- Carries motors, electronics and battery inside a 200 mm ball drone. Millimetres from the ball's axis; z = 0 is the floor of the cage's seats, front is −y.
- Cage: five seats, every 72° from the front, 8.4 wide, 2 high, radius 90 to 97, each with a 3.8 pin at radius 93.1.
- Motors at (±41, ±41): feet 15.7 across at z = 1.8, four M2 on a 9 circle. Bells 18.2 across turn from z = 4.8. Leads drop at the foot's inner side.
- Circuit board 41.4 square, top at z = −0.6, screws 1.7 at (±18.5, ±9.3); its 24 wide tail has two at (±9.7, 32). Two sockets under its front edge, 6 wide at x = −8.5 and 5 wide at x = 7.6, reach down to z = −4.7 and take their plugs from the front.
- Lamp dome 37.4 across; its 40.4 flange and feet fill 3.4 above the board. The flange has a notch 4 across at each of the board's four front screws, (±18.5, ±9.3).
- Battery tray below, rim at z = −4.9; its screw towers, 5.3 across at (±18.5, ±9.3), rise to z = −1.8; the 30 wide pack enters from +y, top at z = −3.8.
- Thrust 0.76 N a motor; 2 m falls, 116 g laden.
- 30,000 a year.

Falls matter more than thrust here, so I want one tough piece without joints: a PA6 moulding. It parts at the spokes' underside. Box and arms open downwards, so the core forms the board's room and the lead channels in one draw.

- Walls are mostly 1.1 to 1.4 mm, the box's about 1.2 mm. The box is 44.6 mm square, which leaves the board about 0.4 mm a side.
- The spokes are 2 mm thick and end 8 mm wide, with 4 mm eyes over the cage's pins. The clamped cage holds them without further screws.
- Each cup has a 15.9 mm bore round the motor's foot and a 1.8 mm floor for its screws. The rim stops at z = 4.5, 0.3 mm under the turning bell.
- A hoop of 57 mm radius ties cups and spokes together. Its lower edge is at z = −3.2, so the pack slides under it with 0.6 mm to spare.
- Four posts meet the board's screws, and two beams behind the box carry its tail.

The part in FreeCAD (millimetres):

```python
"""Airframe."""

import math
import FreeCAD as App
import Part
from FreeCAD import Vector

DRAFT = 1  # on tall moulded walls
CORE_DRAFT = 0.5  # on ribs, posts and core pins
SMALL_PILOT = 1.35
SMALL_WELL = 3.8
SECTOR = 72
LUG_R = 90
LUG_SCREW_R = 93.1
SPOKE_T = 2
SPIGOT_BOSS = 3.8  # passes through the spoke's eye
FRAME_WALL = 1.3
FRAME_LOW = -4.9
DECK_TOP = 4.1
BOX_W, BOX_CORNER = 44.6, 3
HORN_R = 35
MOTOR_XY = 41
MOTOR_R = MOTOR_XY * math.sqrt(2)
ARM_ROOT_W, ARM_TIP_W, ARM_TOP = 11.6, 9, 3.3
ARM_GROOVE_W, ARM_GROOVE_DEEP, CHANNEL_TOP = 3, 0.6, 1.7
ARM_FLUTE_R, ARM_FLUTE_W, CUP_SEAM_W, FLUTE_DEEP = 46.4, 1.4, 0.7, 0.35
DECK_SEAM_Z, DECK_SEAM_DEEP = 2.5, 0.3
FRONT_RIB_X, FRONT_RIB_W, FRONT_RIB_H, SPOKE_STEP = 3.9, 1.3, 0.7, (2.2, 0.8)
CUP_D, CUP_BORE, CUP_TOP, CUP_FLOOR = 18.2, 16.1, 4.5, 1.8
LEAD_SLOT_R, LEAD_SLOT_W, LEAD_SLOT_L = 6, 4.8, 2.2  # passes the motor's plug
HOOP_R, HOOP_T, HOOP_TOP, HOOP_LOW = 57, 1.7, 0.8, -3.2
TONGUE_W, TONGUE_END = 8, 96.8
GATE_ROOM = 0.4  # the front spoke ends so much shorter, for its gate's vestige
SPOKE_INNER_W = 5
FRONT_SPOKE = [(2.5, 21.5), (2.5, 44), (6, 44.5), (9.5, 56), (5.7, 58.5), (6.5, 74), (6.3, LUG_R - 0.3)]  # half width, radius
FRONT_SLOTS = (53.5, 74)
SLOT_W, SLOT_L = 7.4, 2.2
PORTS = [(-8.5, 6, 4), (7.6, 5, 3)]  # x, width and ways of the JST SH sockets
BOARD_Z, BOARD_T = -1.8, 1.2
BOARD_TAIL_W = 24
BOARD_POSTS = [(x, y) for x in (-18.5, 18.5) for y in (-9.3, 9.3)]  # clear of the dome on its way in
TAIL_POSTS = [(x, 32) for x in (-9.7, 9.7)]  # carry the power socket
POST_D, POST_PILOT_DEEP = 3.7, 4
DOME_D = 37.4
TRAY_LOW = -13.9
TOWER_D, TOWER_PLAY = SMALL_WELL + 1.5, 0.2  # the tray's screw towers, in their seats in the box's wall
PACK_W = 30
PACK_H = 8.8
PACK_Z = TRAY_LOW + FRAME_WALL
PACK_GUIDE = PACK_Z + PACK_H + 0.3
MOTOR_HOLES_R = 4.5
MOTOR_HOLES = (45, 135, 225, 315)
UP, DOWN = Vector(0, 0, 1), Vector(0, 0, -1)


def polar(radius, angle):
    return radius * math.cos(math.radians(angle)), radius * math.sin(math.radians(angle))


def both_sides(half):
    """An outline from its half at +x."""
    return [*half, *((-x, y) for x, y in reversed(half) if x)]


def drafted(bottom_d, height, draft=CORE_DRAFT):
    """Radii and height of a post or pin that narrows as it rises."""
    return bottom_d / 2, bottom_d / 2 - height * math.tan(math.radians(draft)), height


def polygon_face(corners):
    return Part.Face(Part.makePolygon([*corners, corners[0]]))


def prism(outline, z, height, draft=0.0):
    """A prism on an anticlockwise outline at z, up or down, that narrows towards its far end."""
    near = [Vector(x, y, z) for x, y in outline]
    inset = abs(height) * math.tan(math.radians(draft))
    far = []
    for i, corner in enumerate(near):
        before = (corner - near[i - 1]).normalize()
        after = (near[(i + 1) % len(near)] - corner).normalize()
        shift = UP.cross(before + after) * (inset / (1 + before.dot(after)))
        far.append(corner + shift + Vector(0, 0, height))
    faces = [polygon_face(near[::-1]), polygon_face(far)]
    for i in range(len(near)):
        faces.append(polygon_face([near[i - 1], near[i], far[i], far[i - 1]]))
    return Part.makeSolid(Part.makeShell(faces))


def rectangle(x, y, width, length):
    """The outline of a rectangle about (x, y)."""
    w, h = width / 2, length / 2
    return [(x - w, y - h), (x + w, y - h), (x + w, y + h), (x - w, y + h)]


def around(shape, start=45, count=4):
    """Copies of a shape, turned about the frame's axis."""
    return [shape.rotated(Vector(0, 0, 0), UP, start + k * 360 / count) for k in range(count)]


def box_plan(inset=0.0):
    """The centre box from above."""
    a = BOX_W / 2 - inset
    b = a - (BOX_CORNER - 0.6 * inset)
    return [(a, -b), (a, b), (b, a), (-b, a), (-a, b), (-a, -b), (-b, -a), (b, -a)]


def arm_plan(inset=0.0, end=MOTOR_R - 3):
    """An arm from above, along +x."""
    root = BOX_W / 2
    tip_w = ARM_ROOT_W + (ARM_TIP_W - ARM_ROOT_W) * (end - root) / (MOTOR_R - root)
    return [(root, inset - ARM_ROOT_W / 2), (end, inset - tip_w / 2), (end, tip_w / 2 - inset), (root, ARM_ROOT_W / 2 - inset)]


def make_spokes():
    """The five spokes to the cage; the rear pair starts at the hoop."""
    tongue = [(TONGUE_W / 2, LUG_R - 0.3), (TONGUE_W / 2, TONGUE_END)]
    side = [(SPOKE_INNER_W / 2, BOX_W / 2), (SPOKE_INNER_W / 2, HOOP_R - 6), (TONGUE_W / 2, HOOP_R - 2), tongue[1]]
    rear = [(TONGUE_W / 2, HOOP_R - 2), tongue[1]]
    front = [*FRONT_SPOKE, tongue[0], (TONGUE_W / 2, TONGUE_END - GATE_ROOM)]
    eye = Part.makeCylinder(SPIGOT_BOSS / 2 + 0.1, SPOKE_T, Vector(0, LUG_SCREW_R, 0))
    spokes = []
    for k, half in enumerate((front, side, rear, rear, side)):
        holes = [eye]
        if k == 0:
            holes += [prism(rectangle(0, r, SLOT_W, SLOT_L), 0, SPOKE_T) for r in FRONT_SLOTS]
        spoke = prism(both_sides(half), 0, SPOKE_T).cut(holes)
        spokes.append(spoke.rotated(Vector(0, 0, 0), UP, 180 + k * SECTOR))
    return spokes


def make_slot(x, z, length, width, height):
    """A slot with round ends, along x."""
    a, r = (length - width) / 2, width / 2
    wire = Part.Wire([
        Part.LineSegment(Vector(x - a, -r, z), Vector(x + a, -r, z)).toShape(),
        Part.Arc(Vector(x + a, -r, z), Vector(x + a + r, 0, z), Vector(x + a, r, z)).toShape(),
        Part.LineSegment(Vector(x + a, r, z), Vector(x - a, r, z)).toShape(),
        Part.Arc(Vector(x - a, r, z), Vector(x - a - r, 0, z), Vector(x - a, -r, z)).toShape(),
    ])
    return Part.Face(wire).extrude(Vector(0, 0, height))


board_top, ceiling = BOARD_Z + BOARD_T, DECK_TOP - FRAME_WALL

solids = []
for way, heights in ((1, (DECK_TOP, ARM_TOP, CUP_TOP)), (-1, (-FRAME_LOW,) * 3)):
    solids.append(prism(box_plan(), 0, way * heights[0], DRAFT))
    solids += around(prism(arm_plan(), 0, way * heights[1], DRAFT))
    solids += around(Part.makeCone(*drafted(CUP_D, heights[2], DRAFT), Vector(MOTOR_R, 0, 0), Vector(0, 0, way)))
frame = solids[0].fuse(solids[1:]).removeSplitter()

# the seam under the deck is a step, which draws from the mould
seam = rectangle(BOX_W / 2, 0, 2 * DECK_SEAM_DEEP, BOX_W - 1.5 * ARM_ROOT_W)
frame = frame.cut(around(prism(seam, DECK_SEAM_Z, DECK_TOP - DECK_SEAM_Z, -DRAFT), 0))

# ribs beside the front spoke
ribs = []
for height in (DECK_SEAM_Z, FRAME_LOW):
    for s in (-1, 1):
        ribs.append(prism(rectangle(s * FRONT_RIB_X, -BOX_W / 2, FRONT_RIB_W, 2 * FRONT_RIB_H), 0, height, DRAFT))
frame = frame.fuse(ribs).removeSplitter()

# flutes in the arms' sides, and a seam down each cup
flute_y = (ARM_ROOT_W + (ARM_TIP_W - ARM_ROOT_W) * (ARM_FLUTE_R - BOX_W / 2) / (MOTOR_R - BOX_W / 2)) / 2
for height in (CUP_TOP, FRAME_LOW):
    flutes = []
    for s in (-1, 1):
        flutes += around(prism(rectangle(ARM_FLUTE_R, s * flute_y, ARM_FLUTE_W, 2 * FLUTE_DEEP), 0, height, -DRAFT))
    flutes += around(prism(rectangle(MOTOR_R + CUP_D / 2, 0, 2 * FLUTE_DEEP - 0.3, CUP_SEAM_W), 0, height, -DRAFT))
    frame = frame.cut(flutes)

# the deck's horns
frame = frame.fuse(around(prism(arm_plan(0.3, HORN_R), ARM_TOP - 0.5, DECK_TOP - ARM_TOP + 0.5))).removeSplitter()

# hoop
lean = -HOOP_LOW * math.tan(math.radians(DRAFT))
inner, outer = HOOP_R - HOOP_T / 2, HOOP_R + HOOP_T / 2
section = [(inner + lean, HOOP_LOW), (outer - lean, HOOP_LOW), (outer, 0), (outer, HOOP_TOP), (inner, HOOP_TOP), (inner, 0)]
hoop = polygon_face([Vector(x, 0, z) for x, z in section]).revolve(Vector(0, 0, 0), UP, 360)
frame = frame.fuse(hoop.rotated(Vector(0, 0, 0), UP, 45)).removeSplitter()
frame = frame.fuse(make_spokes()).removeSplitter()

# step at the front spoke's root
step_l = SPOKE_STEP[0] + 0.5
step = Part.makeBox(SPOKE_INNER_W, step_l, SPOKE_STEP[1], Vector(-SPOKE_INNER_W / 2, 0.5 - BOX_W / 2 - step_l, SPOKE_T))
frame = frame.fuse(step).removeSplitter()

groove = make_slot((HORN_R + MOTOR_R - CUP_D / 2) / 2, ARM_TOP - ARM_GROOVE_DEEP, MOTOR_R - CUP_D / 2 - HORN_R - 2, ARM_GROOVE_W, 1)
frame = frame.cut(around(groove))

# room for the board
frame = frame.cut(prism(box_plan(FRAME_WALL - 0.1), FRAME_LOW, ceiling - FRAME_LOW, CORE_DRAFT))

# seats for the tray's towers
seats = []
for x, y in BOARD_POSTS:
    seat = Part.makeCone(*drafted(TOWER_D + 2 * TOWER_PLAY, board_top - FRAME_LOW), Vector(x, y, FRAME_LOW))
    seats.append(seat.rotated(Vector(x, y, 0), UP, 90))
frame = frame.cut(seats)

# channels for the motor leads
channel = arm_plan(FRAME_WALL, MOTOR_R - CUP_D / 2 - 0.5)
frame = frame.cut(around(prism(channel, FRAME_LOW, CHANNEL_TOP - FRAME_LOW, DRAFT)))
frame = frame.cut(around(Part.makeCone(*drafted(CUP_BORE - 0.6, -FRAME_LOW, DRAFT), Vector(-MOTOR_R, 0, FRAME_LOW))))
frame = frame.cut(around(prism(rectangle(MOTOR_R - CUP_D / 2, 0, 6, LEAD_SLOT_W), FRAME_LOW, -FRAME_LOW, DRAFT)))

# pilot of the motor's foot
frame = frame.cut(around(Part.makeCylinder(CUP_BORE / 2 - 0.1, CUP_TOP, Vector(MOTOR_R, 0, CUP_FLOOR))))
frame = frame.cut(around(Part.makeCone(CUP_BORE / 2 - 0.1, CUP_BORE / 2 + 0.2, 0.4, Vector(MOTOR_R, 0, CUP_TOP - 0.3))))

floor_holes = around(Part.makeCylinder(1.8, CUP_FLOOR, Vector(MOTOR_R, 0, 0)))
for angle in MOTOR_HOLES:
    x, y = polar(MOTOR_HOLES_R, angle)
    floor_holes += around(Part.makeCylinder(1.1, CUP_FLOOR, Vector(MOTOR_R + x, y, 0)))
lead_slot = Part.makeBox(LEAD_SLOT_L, LEAD_SLOT_W, CUP_FLOOR, Vector(MOTOR_R - LEAD_SLOT_R - LEAD_SLOT_L / 2, -LEAD_SLOT_W / 2, 0))
upright = [e for e in lead_slot.Edges if e.BoundBox.ZLength > CUP_FLOOR / 2]
floor_holes += around(lead_slot.makeFillet(0.6, upright))
frame = frame.cut(floor_holes)

frame = frame.cut(Part.makeCylinder(DOME_D / 2 + 0.15, FRAME_WALL, Vector(0, 0, ceiling)))
posts = [Part.makeCone(*drafted(POST_D, ceiling - board_top), Vector(x, y, ceiling), DOWN) for x, y in BOARD_POSTS]
frame = frame.fuse(posts).removeSplitter()

# ribs that tie the posts to the wall
ribs = [prism(rectangle(math.copysign(BOX_W / 2 - 2, x), y, 2.4, 1.4), ceiling, -2.8) for x, y in BOARD_POSTS]
frame = frame.fuse(ribs).removeSplitter()
frame = frame.cut([Part.makeCylinder(SMALL_PILOT / 2, POST_PILOT_DEEP, Vector(x, y, board_top)) for x, y in BOARD_POSTS])

for x, width, _ in PORTS:
    frame = frame.cut(prism(rectangle(x, -BOX_W / 2, width + 0.6, 4), FRAME_LOW, BOARD_Z - FRAME_LOW, 3))

# way out for the board's tail and the pack
frame = frame.cut(prism(rectangle(0, BOX_W / 2, BOARD_TAIL_W + 0.7, 4), FRAME_LOW, board_top - FRAME_LOW, DRAFT))
frame = frame.cut(Part.makeBox(PACK_W + 0.8, 4, PACK_GUIDE - FRAME_LOW, Vector(-(PACK_W + 0.8) / 2, BOX_W / 2 - 2, FRAME_LOW)))

# beams that carry the board's tail and keep the pack off it
beam_x, beam_end = (BOARD_TAIL_W + FRAME_WALL) / 2 + 0.4, TAIL_POSTS[0][1] + POST_D / 2
beam_l = beam_end - BOX_W / 2 + 0.6
beams = []
for height in (ARM_TOP, PACK_GUIDE):
    for s in (-1, 1):
        beams.append(prism(rectangle(s * beam_x, beam_end - beam_l / 2, FRAME_WALL, beam_l), 0, height, CORE_DRAFT))
frame = frame.fuse(beams).removeSplitter()

# their bosses
bosses = []
for x, y in TAIL_POSTS:
    bosses.append(Part.makeCylinder(POST_D / 2, ARM_TOP - board_top, Vector(x, y, board_top)))
    tie = rectangle((x + math.copysign(beam_x, x)) / 2, y, beam_x - TAIL_POSTS[1][0], 2.2)
    bosses.append(prism(tie, board_top, ARM_TOP - board_top))
frame = frame.fuse(bosses).removeSplitter()
frame = frame.cut([Part.makeCylinder(SMALL_PILOT / 2, ARM_TOP - board_top, Vector(x, y, board_top)) for x, y in TAIL_POSTS])

result = frame.removeSplitter()
Part.show(result)
```
